Close the front of a dust extractor's motor box and let its air out. Heights are from the motor deck, sideways sizes from the middle, depths from the rear faces of two uprights on which the plate lies. Tapping screws of 4.8 mm enter the uprights at 196 mm to each side, at heights 146 and 296. A sheet shell wraps the box, its inner faces 209.8 mm to each side; it is held by M6 screws at depth 13 and heights 40, 188 and 336. The top panel's underside is at 406.8, with M6 screws at depth 13, 100 mm to each side. Switches begin at depth 30 behind the left edge. About 400 m³/h of exhaust leaves here, plus cooling air. The plate must be earthed. Yearly volume: 2,000.

The plate is a cover, a vent and the frame that the shell and top panel screw to. In 1.2 mm DC01, laser-cut and folded, it has flanges on both sides and along the top that reach 24 mm back, short of the switches. They lie against the shell and the top panel and stiffen the sheet.

Tapping M6 in 1.2 mm would leave about one thread, so the flanges have eight 8.7 mm holes for clinch nuts. The screws then go in from outside with nobody holding a nut. The side flanges stop short of the top one, which keeps the corners free for folding.

Air leaves by 23 slots of 51 × 10 mm, in five columns. Their 117 cm² passes 400 m³/h at about 9.5 m/s. Four 5.5 mm holes take the screws into the uprights, and a fifth takes the earth stud. Powder coating is masked there and at the clinch holes.

The part in FreeCAD (millimetres):

```python
"""Front plate. Origin: on its inner face, under the middle; z forward, y up from the floor."""

import math

import FreeCAD as App
import Part
from FreeCAD import Vector

PANEL = 1.2
PLATE = 2
CLEAR = {4: 4.5, 5: 5.5, 6: 6.6, 8: 9, 12: 13}  # clearance holes
CLINCH_HOLE = {5: 6.4, 6: 8.7}
TUBE = 30
HALF = TUBE / 2
RAIL_Z = 147
RAIL_TOP = RAIL_Z + HALF
DECK_Z = RAIL_TOP + PLATE
BOX_X = 211
BOX_TOP = 572
BOX_Z = DECK_Z + 2
SIDE_SCREW_Y = 28
SIDE_SCREWS = (204, 352, 500)
TOP_SCREW_X = 100
FRONT_SCREW_X, FRONT_SCREWS, FRONT_LIP = 196, (310, 460), 24
VENT, VENT_PITCH, VENT_Z, VENT_ROWS = (51, 10), (62, 20), 395, (3, 5, 7, 5, 3)
FRONT_EARTH = (-130, 545)
SIDES = (1, -1)


def flange(origin, out, t, height, along):
    """A fold down from an edge of a plate on z = 0; out points out of the plate."""

    def point(u, z):
        return origin + out * u + Vector(0, 0, z)

    c = math.sqrt(0.5)
    edges = [
        Part.Arc(point(0, 0), point(t * c, t * c - t), point(t, -t)).toShape(),
        Part.makeLine(point(t, -t), point(t, t - height)),
        Part.makeLine(point(t, t - height), point(2 * t, t - height)),
        Part.makeLine(point(2 * t, t - height), point(2 * t, -t)),
        Part.Arc(point(2 * t, -t), point(2 * t * c, 2 * t * c - t), point(0, t)).toShape(),
        Part.makeLine(point(0, t), point(0, 0)),
    ]
    return Part.Face(Part.Wire(edges)).extrude(along)


t = PANEL
x, top = BOX_X - 3 * t, BOX_TOP - 3 * t

plate = Part.makeBox(2 * x, top - BOX_Z, t, Vector(-x, BOX_Z, 0))

vents = [
    Vector((k - 2) * VENT_PITCH[0], VENT_Z + (row - (rows - 1) / 2) * VENT_PITCH[1], 0)
    for k, rows in enumerate(VENT_ROWS)
    for row in range(rows)
]
vent = Part.makeBox(VENT[0], VENT[1], 4 * t, Vector(-VENT[0] / 2, -VENT[1] / 2, -2 * t))
vent = vent.makeFillet(2, [e for e in vent.Edges if abs(e.tangentAt(e.FirstParameter).z) > 0.9])
plate = plate.cut([vent.translated(v) for v in vents])

side = flange(Vector(x, top - 24, 0), Vector(1, 0, 0), t, FRONT_LIP, Vector(0, BOX_Z - (top - 24), 0))
upper = flange(Vector(2 - x, top, 0), Vector(0, 1, 0), t, FRONT_LIP, Vector(2 * (x - 2), 0, 0))
plate = plate.multiFuse([side, side.mirror(Vector(0, 0, 0), Vector(1, 0, 0)), upper]).removeSplitter()

depth = HALF + t - SIDE_SCREW_Y
side_holes = [
    Part.makeCylinder(CLINCH_HOLE[6] / 2, 2 * BOX_X, Vector(-BOX_X, y, depth), Vector(1, 0, 0))
    for y in SIDE_SCREWS
]
top_holes = [
    Part.makeCylinder(CLINCH_HOLE[6] / 2, 20, Vector(s * TOP_SCREW_X, BOX_TOP - 10, depth), Vector(0, 1, 0))
    for s in SIDES
]
front_holes = [
    Part.makeCylinder(CLEAR[5] / 2, 20, Vector(hx, hy, -10))
    for hx, hy in [(s * FRONT_SCREW_X, y) for s in SIDES for y in FRONT_SCREWS] + [FRONT_EARTH]
]

result = plate.cut(side_holes + top_holes + front_holes)
Part.show(result)
```
